Design the outer barrel of a water-cooled router spindle that hangs nose down. An 80 mm clamp, 100 mm long, grips it, so it must be 80 h7 and plain for at least 150 mm.

Heights are measured up from the front housing's lower face, against which a cover closes.

- Front housing: 77.9 mm in diameter up to 7 mm, then 75.98 up to 43.
- Aluminium jacket: 76.04 mm, from 43 to 179. The barrel closes its open water grooves, at up to 3 bar. Two O-rings on it stand out to 76.7 mm.
- Rear housing: 75.8 mm, up to 187. There a collar rests, its 80.04 mm bore reaching 3 mm down.

The barrel goes on from the rear and must find its own height. It carries the 7.5 kg spindle and 300 N sideways, 14 mm below the datum. The jacket runs warm. We need 1,500 a year.

The barrel has to hold water inside and take a clamp outside, so it is stainless steel 304, turned from tube.

**Grip.** The bore is honed to 76.00 mm, 0.04 under the jacket. Heating by 110 K opens it by 76 × 0.000017 × 110 = 0.14 mm, and it drops on. Cold, the nominal stretch gives at most 193,000 × 0.04 / 76 = 102 MPa. Water adds 0.3 × 38 / 2 = 6 MPa in the 2 mm wall. Aluminium grows more than steel, so the grip doesn't slacken when warm.

**Height.** A 78 mm counterbore, 6.8 mm deep, passes over the housing's flange, and its step lands there. The lower end then stays 0.2 mm short of the datum, clear of the cover.

**Seals.** A 0.5 mm chamfer at the step opens the bore to 77 mm, which leads the 76.7 mm O-rings in.

The outside is ground to 80 h7 after shrinking, because the fit swells it.

The part in FreeCAD (millimetres):

```python
"""Sleeve. Dropped on hot until its step meets the front housing's flange.
Z runs up from its own lower end, which sits 0.2 above the front housing's lower face."""

import FreeCAD as App
import Part
from FreeCAD import Vector

BARREL_D, SLEEVE_L, SEAM = 80, 186, 0.2
EDGE = 0.5
JACKET_D = 76
STOP_D = 78
STOP_L = 7


def revolved(*corners):
    """Revolves a half section of (diameter, z) corners about Z; a third number chamfers its corner."""
    points = [Vector(d / 2, 0, z) for d, z, *_ in corners]
    half = []
    for i, (point, corner) in enumerate(zip(points, corners)):
        if len(corner) == 3:
            size = corner[2]
            before = points[i - 1] - point
            after = points[(i + 1) % len(points)] - point
            half.append(point + before * (size / before.Length))
            half.append(point + after * (size / after.Length))
        else:
            half.append(point)
    face = Part.Face(Part.makePolygon(half + [half[0]]))
    return face.revolve(Vector(0, 0, 0), Vector(0, 0, 1), 360)


step = STOP_L - SEAM
result = revolved((STOP_D, 0, 0.2), (BARREL_D, 0, 0.3), (BARREL_D, SLEEVE_L, 0.3), (JACKET_D, SLEEVE_L, 0.8), (JACKET_D, step, EDGE), (STOP_D, step))
Part.show(result)
```
